- The fixed jaw of a conductor clamp on an outdoor switch. It passes 300 A from one conductor, 4.1 to 14.6 mm in diameter, into a flat terminal.
- Datum: the axis of the clamp's M10 bolt.
- Behind it is the terminal, at least 2.2 mm thick and 26 mm wide, with an 8 × 4 mm slot, long side level, 13 mm below the bolt. The jaw mustn't turn on it.
- In front is a loose keeper, 26 mm wide, with grooves 10 mm above the bolt (1.8 mm deep) and 13.3 mm below it (4.8 mm deep). Its bottom edge is 21.8 mm below the bolt. It rocks on whichever end is free and must stay in line with this jaw.
- 20 N m on the nut presses the jaws together with 20 / (0.2 × 0.010) = 10 kN.
- Room: 25 mm above the bolt, 33 mm below.
- Salt, ice and industrial dirt for 30 years.
- Two per switch, so 60,000 a year.

Aluminium bronze conducts, stands 10 kN of bolt force better than soft copper, and resists salt. Investment casting forms grooves, foot, tang and hole together. The jaw is then tinned for its contact faces.

- **Grooves:** two, because one can't seat both 4.1 and 14.6 mm. The small one has a 5 mm radius and is 1.8 mm deep. With the keeper's that makes 3.6 mm, so a 4.1 mm wire is gripped before the jaws meet. The large one, 7.3 mm in radius and 4.8 mm deep, takes 9.8 to 14.6 mm in the same way.
- **Thickness:** 9 mm, which leaves 4.2 mm behind the large groove, where the terminal backs it.
- **Foot:** a 9 mm ledge under the keeper keeps the grooves opposite each other. On the thickest conductor the keeper's lower end stands about 6.5 mm off, so 2.5 mm still overlaps.
- **Tang:** 7.4 × 3.4 mm, it fits the terminal's slot and stops the clamp turning. At 2 mm long it stays within the 2.2 mm plate.

The part in CadQuery (millimetres):

```python
"""Clamp body. Its foot keeps the keeper's grooves in line with its own."""

import cadquery as cq

BOLT_HOLE = 11
CAST_R = 0.8
SLOT_L, SLOT_W, SLOT_DROP = 8, 4, 13
JAW_W = 26
JAW_TOP = 16
JAW_LOW = -22
BODY_T = 9
FOOT_L = 9
FOOT_T = 2.5
BODY_OUTLINE = [(0, JAW_TOP), (0, JAW_LOW), (-FOOT_L, JAW_LOW), (-FOOT_L, JAW_LOW - FOOT_T), (BODY_T, JAW_LOW - FOOT_T), (BODY_T, JAW_TOP)]
GROOVES = [(-13.3, 7.3, 4.8), (10, 5, 1.8)]  # place, radius, depth: 9.8 mm to 250 kcmil, and No. 6 solid to 10 mm


def jaw(outline):
    """A parallel-groove jaw; its face is x = 0 and its back lies toward +x."""
    part = (
        cq.Workplane("XZ")
        .polyline(outline)
        .close()
        .extrude(JAW_W / 2, both=True)
        .edges("|Y")
        .filter(lambda e: abs(e.Center().x) > 1)
        .fillet(1.2)
        .faces("|Y")
        .edges()
        .fillet(CAST_R)
    )
    for z, r, depth in GROOVES:
        part = part.cut(cq.Workplane("XZ").center(depth - r, z).circle(r).extrude(JAW_W / 2, both=True))
    return part.cut(cq.Workplane("YZ").circle(BOLT_HOLE / 2).extrude(2 * BODY_T, both=True))


# Tang that keeps the clamp from turning on its terminal
tang = (
    cq.Workplane("YZ")
    .workplane(offset=BODY_T)
    .center(0, -SLOT_DROP)
    .slot2D(SLOT_L - 0.6, SLOT_W - 0.6)
    .extrude(2)
)

result = jaw(BODY_OUTLINE).union(tang)
```
